On a small indoor robot, each driven wheel swings on a trailing arm, pressed down by a spring. This is the right one. Datum: the wheel's axle line and the motor's mounting face; "out" means toward the wheel.

- Pivot: a shoulder screw 8 x 70 with an M6 end, 120 mm ahead and 15 below. The hanger on it is 66.4 wide over its bushes.
- Gearmotor: M4 threads 48 x 30, their centre 11 behind the axle; shaft boss 13.
- Bearing block: foot 32 x 52, 27 below the axle, its inner side 33 out; M5 threads 18 x 40.
- Spring, 16 across: 49 out, 48 ahead, round a fixed 8 mm guide.
- Wheel hub flange, 42 across, from 73 out.
- Travel: 4.3 degrees down, 0.4 up. Base plate 31 above the axle.
- Pushed sideways, the robot rests up to 200 N on the wheel, 41 outside the buffer over the block.
- 20 a year.

Motor, bearings and pivot must share one stiff piece. A channel folded from 3 mm 5052 aluminium gives each an upright or level face, and needs no tooling.

The motor is screwed to the tall inner cheek, and the bearing block stands on the floor. The cheeks are 66.8 apart, so the hanger has 0.4 of end play. The pivot's holes are drilled after folding, in line through both cheeks: 8.1 in the outer one, 6.1 in the inner one, on which the shoulder seats.

The sideways case twists the arm with 200 x 0.041 = 8.2 N m. In the low section near the pivot this gives about 23 MPa of shear, which the sheet bears easily.

The spring stands on the floor. Its guide passes through a slot 13 long and 10 wide, as the floor shifts 1.3 fore and aft across the fixed guide while the arm swings.

The outer cheek ends 32 ahead of the axle, clear of the hub's flange. The inner cheek's top lies 9 below the base plate on a level floor, which leaves room for the arm's rise.

CAD program (FreeCAD, mm):

```python
"""Drive arm right. The origin is on the ground, midway between the robot's wheels; x runs out, y to the rear, z up.
The axle line lies at y = 0, z = 75, and the motor's mounting face at x = 70."""

import math
import FreeCAD as App
import Part
from FreeCAD import Vector

PLAY = 0.2
THICK = 3
WHEEL_D = 150
WHEEL_W = 26
TRACK = 320
AXLE_Z = WHEEL_D / 2
MOTOR_X = 70
MOTOR_HOLES = (48, 30)
MOTOR_MID = -11
BEARING_X = 103
BEARING_BLOCK = (32, 52)
BEARING_BOLTS = (18, 40)
SWING_Y, SWING_Z, SWING_EYE_R = -120, 60, 12  # the pivot, and the metal round it
SWING_LOW, SWING_HIGH, SWING_TAIL, SWING_CHEEK_END = 45, 97, 45, -32  # the arm's underside and top; y of its end, and of its outer cheek's
GUIDE_D = 8
GUIDE_L = 70
GUIDE_Y, GUIDE_SLOT = -48, (13, 10)  # the slot moves 1.3 across its guide over the arm's travel
SWING_GAP = GUIDE_L - THICK - PLAY
SWING_HOLES = (GUIDE_D + 0.1, 6.1)  # for the pivot's shoulder and for its thread
SIDES = (-1, 1)
OUT, UP = Vector(1, 0, 0), Vector(0, 0, 1)


def grid(sizes, x=0, y=0):
    return [(x + i * sizes[0] / 2, y + j * sizes[1] / 2) for i in SIDES for j in SIDES]


def bore(places, d, length, way):
    """Cylinders that start at the places and run the given way."""
    return [Part.makeCylinder(d / 2, length, place, way) for place in places]


def rounded(corners):
    """A flat face from (point, radius) corners; radius 0 leaves a corner sharp."""
    bends = []
    for i, (p, r) in enumerate(corners):
        if r == 0:
            bends.append((p, None, p))
            continue
        u = (corners[i - 1][0] - p).normalize()
        v = (corners[(i + 1) % len(corners)][0] - p).normalize()
        half = u.getAngle(v) / 2
        start, end = p + u * (r / math.tan(half)), p + v * (r / math.tan(half))
        middle = p + (u + v).normalize() * (r / math.sin(half) - r)
        bends.append((start, middle, end))
    edges = []
    for i, (start, middle, end) in enumerate(bends):
        edges.append(Part.LineSegment(bends[i - 1][2], start).toShape())
        if middle is not None:
            edges.append(Part.Arc(start, middle, end).toShape())
    return Part.Face(Part.Wire(edges))


MOTOR_SPOTS = [Vector(MOTOR_X, -u, AXLE_Z - v) for u, v in grid(MOTOR_HOLES, MOTOR_MID)]  # the can points to the rear
BLOCK_MID, BLOCK_END = BEARING_X + BEARING_BLOCK[0] / 2, BEARING_X + BEARING_BLOCK[0]
BLOCK_HOLES = [Vector(x, y, SWING_LOW) for x, y in grid(BEARING_BOLTS, BLOCK_MID)]
WHEEL_X = (TRACK - WHEEL_W) / 2
SWING_SCREW = Vector(MOTOR_X + THICK, SWING_Y, SWING_Z)  # the shoulder seats on the arm's inner cheek

inner, floor = MOTOR_X + THICK, SWING_LOW + THICK
outer, nose, low = inner + SWING_GAP, SWING_Y - SWING_EYE_R, SWING_Z + SWING_EYE_R

# the section of the bent sheet, with inside radii of one thickness
section = rounded([
    (Vector(MOTOR_X, nose, SWING_HIGH + 1), 0),
    (Vector(MOTOR_X, nose, SWING_LOW), 2 * THICK),
    (Vector(outer + THICK, nose, SWING_LOW), 2 * THICK),
    (Vector(outer + THICK, nose, low), 0),
    (Vector(outer, nose, low), 0),
    (Vector(outer, nose, floor), THICK),
    (Vector(inner, nose, floor), THICK),
    (Vector(inner, nose, SWING_HIGH + 1), 0),
])
arm = section.extrude(Vector(0, SWING_TAIL - nose, 0))

cheek = rounded([
    (Vector(0, nose, SWING_LOW), 0),
    (Vector(0, SWING_TAIL, SWING_LOW), 0),
    (Vector(0, SWING_TAIL, SWING_HIGH), 6),
    (Vector(0, SWING_CHEEK_END, SWING_HIGH), 6),
    (Vector(0, SWING_Y + 2 * SWING_EYE_R, low), 0),
    (Vector(0, nose, low), 6),
])
arm = arm.common(cheek.extrude(Vector(WHEEL_X, 0, 0)))

# the outer cheek ends ahead of the hub
hub_room = Part.Face(Part.makePolygon([
    Vector(BLOCK_END, SWING_CHEEK_END, 0),
    Vector(WHEEL_X, SWING_CHEEK_END, 0),
    Vector(WHEEL_X, SWING_TAIL, 0),
    Vector(MOTOR_X + 20, SWING_TAIL, 0),
    Vector(BLOCK_END, -SWING_CHEEK_END, 0),
    Vector(BLOCK_END, SWING_CHEEK_END, 0),
])).extrude(Vector(0, 0, SWING_HIGH))

r, reach = GUIDE_SLOT[1] / 2, GUIDE_SLOT[0] / 2
straight = reach - r
a = Vector(BLOCK_MID + r, GUIDE_Y - straight, 0)
b = Vector(BLOCK_MID + r, GUIDE_Y + straight, 0)
c = Vector(BLOCK_MID - r, GUIDE_Y + straight, 0)
d = Vector(BLOCK_MID - r, GUIDE_Y - straight, 0)
slot = Part.Face(Part.Wire([
    Part.LineSegment(a, b).toShape(),
    Part.Arc(b, Vector(BLOCK_MID, GUIDE_Y + reach, 0), c).toShape(),
    Part.LineSegment(c, d).toShape(),
    Part.Arc(d, Vector(BLOCK_MID, GUIDE_Y - reach, 0), a).toShape(),
])).extrude(Vector(0, 0, SWING_HIGH))

holes = bore(BLOCK_HOLES, 5.5, THICK, UP)
holes += bore([Vector(MOTOR_X, 0, AXLE_Z)], 14, THICK, OUT)
holes += bore(MOTOR_SPOTS, 4.5, THICK, OUT)
holes += bore([SWING_SCREW + OUT * SWING_GAP], SWING_HOLES[0], GUIDE_L - SWING_GAP, OUT)
holes += bore([SWING_SCREW], SWING_HOLES[1], THICK, -OUT)

for tool in [hub_room, slot] + holes:
    arm = arm.cut(tool)

result = arm.removeSplitter()
Part.show(result)
```
